Liquid spilled at a reader's plate opening may drip onto the mains power supply below. Something must keep it off the vented housing without stopping the cooling air. Measured from the mounting plate and from the front end, the housing is 115 mm wide, 30 mm high and 198 mm long; behind it come 17 mm of terminals, with their own cover, which must stay reachable. Both long sides have M4 threads 12.5 mm up, at 32.5 and 182.5 mm from the front. Slots in the mounting plate, 6 mm wide, run along the left side from 50 to 160 mm and end 1 mm from the housing; the liquid should leave there. The case's ceiling is 57 mm above the plate. Along the left side the floor of the measuring chamber hangs lower: it reaches 6.5 mm in over the housing, 40 mm above the plate. Each reader has one supply, and 1,000 readers are built a year.

A roof that slopes to one side does the job with two bends. The sheet is 1.5 mm 5052 aluminium, laser-cut flat and folded into a low left wall, a roof and a higher right wall.

The roof falls 8 mm over its 116.5 mm width, about 4°, toward the left. Water runs over that edge and down the wall to the plate, where the slots let it out; what lands beyond their ends has to run along the plate to them. The walls end 5 mm above the mounting plate, so they don't dam the liquid.

Under the roof 6 mm of air remain at the low side and 14 mm at the high side, open at both ends for cooling. The top stays 11 mm below the ceiling. The low side has less room: it passes 1.75 mm under the edge of the chamber's floor, so it can't be raised for more air. The walls lie against the housing and take four M4 screws through 4.5 mm holes. The shield is 197.5 mm long and stops at the terminals; these can be reached, but rely on their own cover against drips.

CAD program (FreeCAD, mm):

```python
"""Drip shield, placed as in the reader: the mounting plate's top is at z = 25, the housing's front end at y = 35.5 and its left side at x = 412.5."""

import math

import FreeCAD as App
import Part
from FreeCAD import Vector

CHASSIS_Z = (21, 25)
SUPPLY_AT, SUPPLY_W, SUPPLY_HOLES, SUPPLY_SIDE = (470, 143), 115, (50, 150), 12.5
SHIELD_Y, SHIELD_Z, SHIELD_T = (35.5, 233), (30, 62, 70), 1.5  # a sloping roof sheds drips clear of the supply


def grown(span, by):
    return span[0] - by, span[1] + by


def about(centre, size):
    return centre - size / 2, centre + size / 2


def strip(points, t, r):
    """The section of sheet t thick, bent at inside radius r along a middle line."""
    middle = r + t / 2
    bends = []
    for before, corner, after in zip(points, points[1:], points[2:]):
        a = (corner - before).normalize()
        b = (after - corner).normalize()
        half = a.getAngle(b) / 2
        outward = (a - b).normalize()
        centre = corner - outward * (middle / math.cos(half))
        reach = middle * math.tan(half)
        first = (corner - a * reach - centre).normalize()
        last = (corner + b * reach - centre).normalize()
        bends.append((centre, first, outward, last))

    sides, starts, ends = [], [], []
    for radius in (r, r + t):
        start = points[0] + bends[0][1] * (radius - middle)
        end = points[-1] + bends[-1][3] * (radius - middle)
        side, at = [], start
        for centre, first, outward, last in bends:
            p, q, s = [centre + v * radius for v in (first, outward, last)]
            side += [Part.LineSegment(at, p).toShape(), Part.Arc(p, q, s).toShape()]
            at = s
        side.append(Part.LineSegment(at, end).toShape())
        sides.append(side)
        starts.append(start)
        ends.append(end)

    inner, outer = sides
    foot, tip = Part.LineSegment(*starts).toShape(), Part.LineSegment(*ends).toShape()
    return Part.Face(Part.Wire(inner + [tip] + outer[::-1] + [foot]))


SHIELD_X = about(SUPPLY_AT[0], SUPPLY_W + SHIELD_T)
SHIELD_LINE = [(SHIELD_X[0], SHIELD_Z[0]), (SHIELD_X[0], SHIELD_Z[1]), (SHIELD_X[1], SHIELD_Z[2]), (SHIELD_X[1], SHIELD_Z[0])]
SHIELD_SCREWS = [(y, CHASSIS_Z[1] + SUPPLY_SIDE) for y in about(SUPPLY_AT[1], SUPPLY_HOLES[1])]

section = strip([Vector(x, SHIELD_Y[0], z) for x, z in SHIELD_LINE], SHIELD_T, SHIELD_T)
shield = section.extrude(Vector(0, SHIELD_Y[1] - SHIELD_Y[0], 0))

low, high = grown(SHIELD_X, SHIELD_T)
for y, z in SHIELD_SCREWS:
    shield = shield.cut(Part.makeCylinder(4.5 / 2, high - low, Vector(low, y, z), Vector(1, 0, 0)))

result = shield
Part.show(result)
```
